- Lets the counterweight of a record player's arm screw along the arm's tail, smoothly and without rattle, and stay where it is set.
- Tail, measured behind the pivot: M10 x 1 thread from 22.5 to 35.5 mm, then a plain 8 mm rod to 47 mm. Both are anodised aluminium.
- Counterweight: steel, 103 g, with a 17 mm bore 14.5 mm deep, open to the front. A floor with an 8.5 mm hole closes its rear. An M3 set screw presses in from the side at mid-length.
- Friction comes from a bought rubber ring, 8 mm inside and 2 mm thick, that rubs on the plain rod.
- Travel: front end from 24 to 30.5 mm behind the pivot.
- Turned by hand, never oiled; 10,000 a year.

A steel weight screwed straight onto anodised aluminium would grate and wear without oil. An acetal bush runs dry, so I turn one from bar and tap it M10 x 1.

Outside it is 16.95 mm, a sliding fit in the weight, and 14.5 mm long to fill the bore. The wall over the thread is about 3.5 mm, enough for the set screw to press on.

The ring's groove is a counterbore in the rear end, 11.4 mm across and 2.7 mm deep, which the weight's floor closes. Between it and the 8 mm rod there is 1.7 mm for a 2 mm ring, so the rubber is squeezed by 0.3 mm, or 15%, and brakes the turning.

The groove's position also suits the travel. With the bush fully forward it begins 35.8 mm behind the pivot, just past the end of the thread, so the ring always runs on the plain rod. Fully back, over 4 mm of thread is still engaged.

The part in OpenSCAD (millimetres):

```openscad
// Weight bush. Z = 0 is its front end, not the arm's pivot, and +Z points to the rear.

$fn = 96;

edge = 0.3;
stub_d = 10;
bush_d = 16.95;
bush_l = 14.5;
gland_d = 11.4;
gland_l = 2.7;

eps = 0.01;

difference() {
    rotate_extrude()
        polygon([
            [0, 0],
            [bush_d / 2, 0],
            [bush_d / 2, bush_l - edge],
            [bush_d / 2 - edge, bush_l],
            [0, bush_l]
        ]);

    translate([0, 0, -eps])
        cylinder(d = stub_d, h = bush_l + 2 * eps);

    translate([0, 0, bush_l - gland_l])
        cylinder(d = gland_d, h = gland_l + eps);
}
```
